Under the skirt of a drone's nose cover, spray must be kept from blowing in. The units inside are sealed, so the joint need only shed spray, not hold water.

The left side, x from the centre line and y forward from the rail's end: the skirt's outer edge runs through (177, 4), (177, 24), (152, 70), (114, 95) and on toward (40, 113), with corners rounded to 9 mm. A separate panel begins at x = 46. The right side is its mirror image. The closed cover stands 1.5 mm above the tray. It is of 2.5 mm ASA, and two screws a side hold it down, at (143, 30) and (115, -97). On the tray a lip follows the outline 4.2 mm inside it. The cover comes off for service, and the seal should then stay on the tray. Each aircraft has one on each side: 4,800 a year.

A flat strip is enough for a flat joint. It is cut from 2 mm sheet of soft closed-cell EPDM sponge on a steel-rule die and glued to the tray.

The cover closes to 1.5 mm, which squeezes the strip by a quarter. That presses it against the skirt without bowing the cover: at about 0.05 MPa, the sponge pushes back with some 20 N on 170 mm of 2.5 mm skirt. Solid rubber, at 1 MPa or more, would push with over 400 N a side and bow the cover away from the tray. The strip is 4 mm wide, so it fills the ledge between the skirt's outer edge and the lip with 0.2 mm to spare.

It starts just ahead of the rail's end and follows the rounded corners to x = 59, 13 mm short of the panel. That end stays open, which a joint that only sheds spray can accept. With no top or bottom, the same strip turned over serves the right side, so one die makes both.

CAD program (CadQuery, mm):

```python
"""Nose gasket, left side. Squeezed by a quarter; it only has to shed spray, as the units inside are sealed.
The nose points to -Y, the rail's end lies at y = -232, the centre line at x = 0 and the top of the tray at z = 0."""

import cadquery as cq

COVER_EDGE = 9
COVER_STEP_Y = 234
GASKET_T = 2
GASKET_W = 4
NOSE_PLAN = [(177, -114), (177, -256), (152, -302), (114, -327), (40, -345)]
PANEL_W = 90


def both_sides(points):
    """A closed outline from the points of its +X half."""
    return [*points, *((-p[0], *p[1:]) for p in reversed(points))]


# A strip under the whole of the cover's skirt
skirt = (
    cq.Workplane("XY")
    .polyline(both_sides(NOSE_PLAN))
    .close()
    .extrude(GASKET_T)
    .edges("|Z")
    .fillet(COVER_EDGE)
    .faces("|Z")
    .shell(-GASKET_W)
)

# One side of it, from the rail to the panel
side = (
    cq.Workplane("XY")
    .box(200, 200, 3 * GASKET_T, centered=False)
    .translate((PANEL_W / 2 + 14, -(COVER_STEP_Y + 2) - 200, -GASKET_T))
)

gasket = skirt.intersect(side)

result = gasket
```
